A wearable hand is worked by finger rings, and their distance must suit the wearer. The ring's fork slides on a bar, and that bar is your part, 20,000 a year.

Take the bar's pivot as zero, x along the bar toward the ring. The pivot is a 2 mm pin in a rocker head of 7.5 mm radius, between cheeks 4.2 mm apart. The fork straddles the bar and has two 2 mm cross pins. At the longest setting they sit at x = 30.3, 2.4 mm below the axis, and at x = 52.5, 0.8 mm above it. The fork's cheeks lie in the same layers as the rocker's, and their inner ends are then round, 5.5 mm in radius about x = 31.3. The rocker's stem runs down from its head. It is tightest on the ring finger: with the bar at rest, the stem leans 27 degrees from square to the bar, toward the fork, and its half-width goes from 7.5 mm at the head to 5 mm at the foot, 57 mm away. The fork must move at least 15 mm inward in steps, by hand, and hold 10 N along the bar.

The bar must lift freely from rest, but not drop below it. For that, the rocker has a 2 mm pin 9.5 mm from the pivot, 58 degrees below the axis.

The fork's first pin has to lock and its second has to guide, so the bar gets notches for one and a slot for the other. It reaches 57 mm from the pivot and is 9.6 mm deep, laser cut from 4 mm birch plywood, with a drilled 2.2 mm pivot hole.

Four notches lie 5 mm apart in the lower edge and span 15 mm. They are 1.9 mm wide, so they grip the 2 mm pin, and a chamfer leads it in. Above a notch 6.2 mm of wood remains. The guide slot is 2.2 mm wide and open at the bar's end, so the fork can slide on.

The ring finger's rocker stem sets the pitch. At 6 mm, the fork's round end would run 0.9 mm into the stem at the innermost notch, and the bar would stop 12 degrees above its rest. That would leave 12 mm of adjustment, 3 mm too little. At 5 mm, all four notches serve and give 3 x 5 = 15 mm. The round end's centre then comes to x = 31.3 - 15 = 16.3. The stem tapers by 2.5 degrees, so its edge leans 24.5 degrees, and the fork clears it by 16.3 x cos 24.5° - 7.5 - 5.5 = 1.8 mm.

The pivot end is round, 7.5 mm in radius like the rocker's head. A heel below it lies flat against the rest pin and reaches 8.8 mm below the axis. It stops the bar on the way down and simply leaves the pin on the way up. It ends at x = 11, 3 mm short of the innermost notch.

The model, in build123d:

```python
"""Notched bar."""

from collections import namedtuple
from math import asin, atan2, cos, degrees, dist, radians, sin, tan
from build123d import *

PLY = 4
PIN = 2  # birch toothpick; it goes in whole, led by its point, and is snipped flush
TIGHT = 1.9  # width of a notch that grips a toothpick; it is open, so the laser cuts it with the outline
FREE = 2.2  # runs freely on a toothpick; the pivot hole is drilled, as the laser pierces nothing under 0.7 x the thickness, and the open slot is laser cut
STOP = 0.02  # what is left between two faces that rest on each other
REAR_HEAD = 7.5
REST_REACH, REST_ANGLE = 9.5, -58  # pin in the rocker on which the bar's heel rests
BAR_HALF = 4.8
BAR_END = 57
FORK_CATCH, FORK_SLIDE, NOTCHES, NOTCH_PITCH = (30.3, -2.4), (52.5, 0.8), 4, 5  # at a pitch of 6 the fork would run into the ring finger's rocker stem
Boss = namedtuple("Boss", "x y r")  # a circle that a contour runs round; a hollow if r is negative


def polar(r, angle, about=(0, 0)):
    return about[0] + r * cos(radians(angle)), about[1] + r * sin(radians(angle))


def bearing(a, b):
    return degrees(atan2(b[1] - a[1], b[0] - a[0]))


def plus(a, b):
    return a[0] + b[0], a[1] + b[1]


def contour(*nodes):
    """A face of lines and tangent arcs, counter-clockwise through corners (x, y), rounded corners (x, y, radius) and bosses."""
    rings = [n if isinstance(n, Boss) else Boss(n[0], n[1], 0) for n in nodes]
    ways = [bearing(a, b) - degrees(asin((b.r - a.r) / dist(a[:2], b[:2]))) for a, b in zip(rings, rings[1:] + rings[:1])]
    bends = []
    for k, (node, ring) in enumerate(zip(nodes, rings)):
        turn = (ways[k] - ways[k - 1]) % 360
        if not isinstance(node, Boss) and len(node) == 3:
            r = node[2] if turn < 180 else -node[2]
            ring = Boss(*polar(r, ways[k - 1] + 90, polar(-r * tan(radians(turn / 2)), ways[k - 1], node)), r)
        turn -= 360 * (ring.r < 0)
        bends.append([polar(ring.r, ways[k - 1] - 90 + turn * part, ring) for part in (0, 0.5, 1)])
    edges = []
    for bend, following in zip(bends, bends[1:] + bends[:1]):
        if dist(bend[0], bend[2]) > 1e-6:
            edges.append(Edge.make_three_point_arc(*bend))
        edges.append(Edge.make_line(bend[2], following[0]))
    return Face(Wire(edges))


def holes(diameter, *places):
    with Locations(*places):
        Circle(diameter / 2, mode=Mode.SUBTRACT)


def slot(a, b, width):
    with Locations(((a[0] + b[0]) / 2, (a[1] + b[1]) / 2)):
        SlotCenterToCenter(dist(a, b), width, rotation=bearing(a, b), mode=Mode.SUBTRACT)


def catches(first, pitch, count, edge):
    """Notches in a bar's edge, each of which grips the fork's catch pin behind a chamfered tooth."""
    for k in range(count):
        seat = (first[0] + k * pitch, first[1])
        slot(seat, (seat[0], 2 * edge - seat[1]), TIGHT)
        with Locations((seat[0] + TIGHT / 2, edge)):
            Rectangle(2, 2, rotation=45, mode=Mode.SUBTRACT)


travel = (NOTCHES - 1) * NOTCH_PITCH
heel = [polar(along, REST_ANGLE, polar(PIN / 2 + STOP, REST_ANGLE + 90)) for along in (0, REST_REACH + 1.5)]
with BuildPart() as part:
    with BuildSketch():
        add(contour((0, -BAR_HALF), (BAR_END, -BAR_HALF, 2), (BAR_END, BAR_HALF, 2), (0, BAR_HALF)))
        Circle(REAR_HEAD)
        add(contour(*heel, (REST_REACH + 1.5, -BAR_HALF), (REST_REACH, 0)))  # the heel, which lifts freely off the rest pin
        holes(FREE, (0, 0))
        slot(plus(FORK_SLIDE, (-travel, 0)), (BAR_END, FORK_SLIDE[1]), FREE)  # guide for the fork's second pin
        catches(FORK_CATCH, -NOTCH_PITCH, NOTCHES, -BAR_HALF)
    extrude(amount=PLY)

result = part.part
```
